On each side of a robot's tower hangs a hollow wing with lamps and an antenna. Just above its fixing the tower's roof overhangs the wall by 1.5 mm, and the wing must not touch it. This part goes between wing and wall.

Measured from the centre of the wing's cable way:
- Four M6 screws at ±60 mm along the wall and ±16 up and down. They run from the tower's frame into the wing.
- Cable way: a rubber grommet for a 26 mm hole.
- Flat wall: 145 mm each way along. The roof's sealant starts 30 mm above; the wing's underside is 37 mm below.
- Load: a 2 kg wing, and a person who hangs 200 N on its outer edge, 136 mm from this part.
- Rain runs down the wall.

Two a robot, 200 a year.

Thickness comes first: 3 mm takes the wing past the roof's 1.5 mm overhang and leaves 1.5 mm of air, so that water drips clear and paint doesn't rub.

Next is the lever. A load on the wing's edge makes 200 x 0.136 = 27 N m and tries to roll the wing about the pad's lower edge. At 58 mm high, the pad puts that edge 45 mm below the upper screws, which then pull about 300 N each. Four loose washers would leave little more than the 32 mm between screw rows and would let water in round the cables. The pad keeps it out only with sealant, since a dry joint between flat sheets draws rain in: one face is glued to the wing and the other is bedded on the wall in non-setting sealant, both right round the cable way and each screw hole. The pad's top stays 1 mm below the roof's sealant.

Along the wall it is 160 mm, 20 mm past the screws at each end. It is cut by laser from 5052 sheet, with 6.6 mm screw holes, a 26 mm hole for the grommet and 6 mm corners, then painted. It is symmetrical, so it can't be fitted wrongly.

CAD program (build123d, mm):

```python
"""Wing pad. Stands a wing off the tower, clear of the roof cap"""

from build123d import *

CLEAR = {2: 2.4, 3: 3.4, 4: 4.5, 5: 5.5, 6: 6.6, 8: 9, 10: 11}  # clearance holes
WING_SCREW_Z = (952, 984)
WING_PAD = (160, 58, 3)
POST_Y = (10, 130)
UP = (Align.CENTER, Align.CENTER, Align.MIN)
SIDES = (1, -1)  # left, right
CUT = Mode.SUBTRACT


def sunk(places, depth):
    return [p * Pos(0, 0, -depth) for p in places]


def grid(dx, dy, z=0):
    return [Pos(i * dx / 2, j * dy / 2, z) for i in SIDES for j in SIDES]


def holes(d, places, depth=12, above=4):
    """Holes down the z of each place."""
    with Locations(*sunk(places, depth)):
        Cylinder(d / 2, depth + above, align=UP, mode=CUT)


WING_HOLE = 26

with BuildPart() as pad:
    with BuildSketch():
        RectangleRounded(*WING_PAD[:2], 6)
    extrude(amount=WING_PAD[2])
    holes(CLEAR[6], grid(POST_Y[1] - POST_Y[0], WING_SCREW_Z[1] - WING_SCREW_Z[0]))
    holes(WING_HOLE, [Location()])

result = pad.part
```
